- Takes the clamping force of one tray screw, so that the plastic tray is held but not crushed.
- Heights are from the top of the aluminium plate under the tray.
- Plate: 4 mm thick, hole 8.0 mm with a 0.3 mm lead-in. A metal arm lies directly against its underside.
- Tray: plastic from 0 to 6 mm, hole 11 mm. Above that a pocket of 14.5 mm reaches the tray floor at 8 mm.
- Screw: M5 x 20 countersunk, 90°, head 11.2 mm, threaded into the arm.
- Nothing may stand above the tray floor, where parcels slide.
- Paper dust, wiping with cleaner, and removal of the tray on site, together with the plate.
- 12,000 a year.

The screw must pull metal on metal. The bush therefore stands on the plate with a 10.5 mm shoulder, and a 14 mm flange holds the tray from above. Between shoulder and flange are 6 mm, the thickness of the plastic, so the tray is located without being squeezed.

Below the shoulder a spigot of 8.05 mm presses into the 8.0 mm hole and keeps the bush in place when the tray comes off. The 14 mm flange cannot pass the tray's 11 mm hole, so tray, plate and bushes lift off as one once the screws are out. The spigot is 3.6 long in a 4 mm plate, so it never touches the arm and the shoulder always seats.

The flange's top lies at 7.8 mm, 0.2 mm below the tray floor. A flange level with the floor would have nothing in hand: with 0.1 mm of tolerance on the bush and 0.1 mm on the moulded tray, its edge could stand 0.2 mm proud in the parcels' way. At 7.8 mm the same tolerances bring it level at worst. The countersink brings the screw head flush with the flange. It runs 2.85 deep, past the 1.8 mm flange, but still leaves 1.45 mm of wall in the barrel. The part is turned from bar, and 303 cuts freely and does not rust under cleaner.

The model, in CadQuery:

```python
"""Tray bush."""

import cadquery as cq

CLEAR = {3: 3.4, 4: 4.5, 5: 5.5}  # ISO 273 clearance holes
SINK = 2.24  # ISO 10642 head over thread diameter
LEAD_IN = 0.5
TRAY_Z = 133
LIMITER_FLANGE_D = 14  # steel bushes round the screw heads take the screws' preload
LIMITER_D = 10.5
LIMITER_FLANGE_T = 1.8
LIMITER_DROP = 0.2  # from the tray's floor to the flange's top: the tolerances of bush and tray
LIMITER_SPIGOT_D = 8
LIMITER_SPIGOT_L = 3.6
TRAY_RIB_Z = 125


def limiter_profile():
    """The shoulder stands on the aluminium plate, at z = 0."""
    tight, top = LIMITER_SPIGOT_D + 0.05, TRAY_Z - TRAY_RIB_Z - LIMITER_DROP
    return [(tight - 1, -LIMITER_SPIGOT_L), (tight, LEAD_IN - LIMITER_SPIGOT_L), (tight, 0), (LIMITER_D, 0), (LIMITER_D, top - LIMITER_FLANGE_T),
            (LIMITER_FLANGE_D, top - LIMITER_FLANGE_T), (LIMITER_FLANGE_D, top)]


def half_section(points):
    """The section of a round piece through (diameter, z), to be revolved about Z."""
    return cq.Workplane("XZ").polyline([(d / 2, z) for d, z in points]).close()


top = TRAY_Z - TRAY_RIB_Z - LIMITER_DROP
bush = (
    half_section([(0, -LIMITER_SPIGOT_L), *limiter_profile(), (0, top)])
    .revolve(360, (0, 0), (0, 1))
    .faces(">Z")
    .workplane(origin=(0, 0, top))
    .cskHole(CLEAR[5], SINK * 5, 90)
)

result = bush
```
